This floor closes the front body of a roller and carries its engine.

- Datum: the steering axis; X across, A ahead of it.
- Body's inside faces: sides X = ±322; end A = 1,040, with 45° corners over 53 mm; rear wall A = 62.5 to X = ±128, then sloping 15° toward greater A up to X = ±236, with 5 mm more room beyond.
- Upright plates support the floor from below at X = ±217 to ±230.
- Engine: M10 screws at X = ±180, A = 328 and 598; 1 kN each.
- Eight hoses pass within X = ±14, A = 252 to 328. They need 15 mm free ahead and 45 mm behind.
- A hot 32 mm exhaust pipe passes at X = -195, A = 943 to 983. Keep 10 mm off.
- Oil drain at X = 122, A = 932: 32 mm across, two M6 screws 70 mm apart.
- Weight helps compaction: up to 70 kg is welcome.
- 200 a year.

Strength alone would allow a thinner floor. The engine's screws lie 37 mm inboard of the supporting plates, so each foot bends the floor by only 1 kN x 37 mm = 37 N m. But weight is wanted here, so I use 12.7 mm S355. It comes to about 60 kg, low in the body, and the M6 screws of the drain get deep threads.

The blank is laser-cut flat, without bends. Its outline follows end, sides and wall with 0.1 mm for the weld, so it locates itself in the jig.

The hose window is 56 x 144 mm with 15 mm corners, and is longer toward the steering axis, where the hoses need their room. A rubber trim fits its edge. The exhaust's slot, 56 x 80 mm, leaves 12 mm at the pipe's sides and more at its ends. The drain gets a 40 mm hole, so its spout and key pass through from above.

The model, in FreeCAD:

```python
"""Front floor. The origin is on the steering axis, level with the floor's underside; z points up, and the brief's A runs toward -y."""

import FreeCAD as App
import Part
from FreeCAD import Vector
from math import cos, radians, sqrt, tan

T8 = 7.94
T13 = 12.7
WELD_GAP = 0.1
CLEAR = {3: 3.2, 5: 5.5, 6: 6.6, 8: 9, 10: 11, 12: 13.5, 16: 17.5}  # clearance holes
BODY_X = 330
FLOOR_Z = 616
END_Y = -1055
RIM_Z, RIM_SLOPE = 722, 4
BEVEL = 58
VEE_Y = 15
VEE_ANGLE = 15
VEE_FLAT = 130
WALL_BEND = 21
FLOOR_WINDOW = (28, -72, 72)
FLOOR_WINDOW_Y = -274
WINDOW_R = 15
FEET_Y = (-328, -598)
FOOT_X = 180
SILENCER_X = -195
DRAIN_AT = (122, -932)
DRAIN_HOLE = 40
DRAIN_EARS = 70


def cosd(angle):
    return cos(radians(angle))


def tand(angle):
    return tan(radians(angle))


def both_sides(points):
    """The right half of an outline, from the bottom up, and its mirror image."""
    return [*points, *((-p[0], p[1]) for p in reversed(points))]


def uprights(shape):
    return [e for e in shape.Edges if e.BoundBox.ZLength > 1]


def block(x, y, z, r):
    """A box between three pairs of coordinates, with its upright edges rounded."""
    box = Part.makeBox(x[1] - x[0], y[1] - y[0], z[1] - z[0], Vector(x[0], y[0], z[0]))
    return box.makeFillet(r, uprights(box))


def bores(places, d, depth):
    """Cylinders to cut holes with, from the underside up."""
    return [Part.makeCylinder(d / 2, depth, Vector(px, py, 0)) for px, py in places]


WALL_Y = -VEE_Y - VEE_FLAT * tand(VEE_ANGLE)


def vee_y(x):
    return -VEE_Y - max(abs(x), VEE_FLAT) * tand(VEE_ANGLE)


def end_inside(z):
    return END_Y + (RIM_Z - z) * tand(RIM_SLOPE) + T8 / cosd(RIM_SLOPE)


def inside_wall(x, gap=WELD_GAP):
    """The edge of a plate that butts against the wall, from x to the middle."""
    shift = T13 + gap
    return [(x, vee_y(x) - shift / cosd(VEE_ANGLE)), (VEE_FLAT - shift * tand(VEE_ANGLE / 2), WALL_Y - shift)]


ENGINE_FEET = [(s * FOOT_X, y) for s in (1, -1) for y in FEET_Y]
DRAIN_SCREWS = [(DRAIN_AT[0] + s * DRAIN_EARS / 2, DRAIN_AT[1]) for s in (1, -1)]

x, y = BODY_X - T8 - WELD_GAP, end_inside(FLOOR_Z) + WELD_GAP
bevel = BEVEL - T8 * (2 - sqrt(2)) + WELD_GAP
edge, knee = inside_wall(x)

points = [Vector(px, py, 0) for px, py in both_sides([(x - bevel, y), (x, y + bevel), edge, knee])]
floor = Part.Face(Part.makePolygon(points + points[:1])).extrude(Vector(0, 0, T13))
# the two bends along the wall, then the other six corners
floor = floor.makeFillet(WALL_BEND, [e for e in uprights(floor) if e.CenterOfMass.y > edge[1] + 1])
floor = floor.makeFillet(12, [e for e in uprights(floor) if e.CenterOfMass.y < edge[1] + 1])

cutters = [
    block((-FLOOR_WINDOW[0], FLOOR_WINDOW[0]), [FLOOR_WINDOW_Y + end for end in FLOOR_WINDOW[1:]], (0, T13), WINDOW_R),
    *bores(ENGINE_FEET, CLEAR[10], T13),
    block((SILENCER_X - 28, SILENCER_X + 28), (-1004, -924), (0, T13), 25),
    *bores([DRAIN_AT], DRAIN_HOLE, T13),
    *bores(DRAIN_SCREWS, 6, T13),
]

result = floor.cut(cutters)
Part.show(result)
```
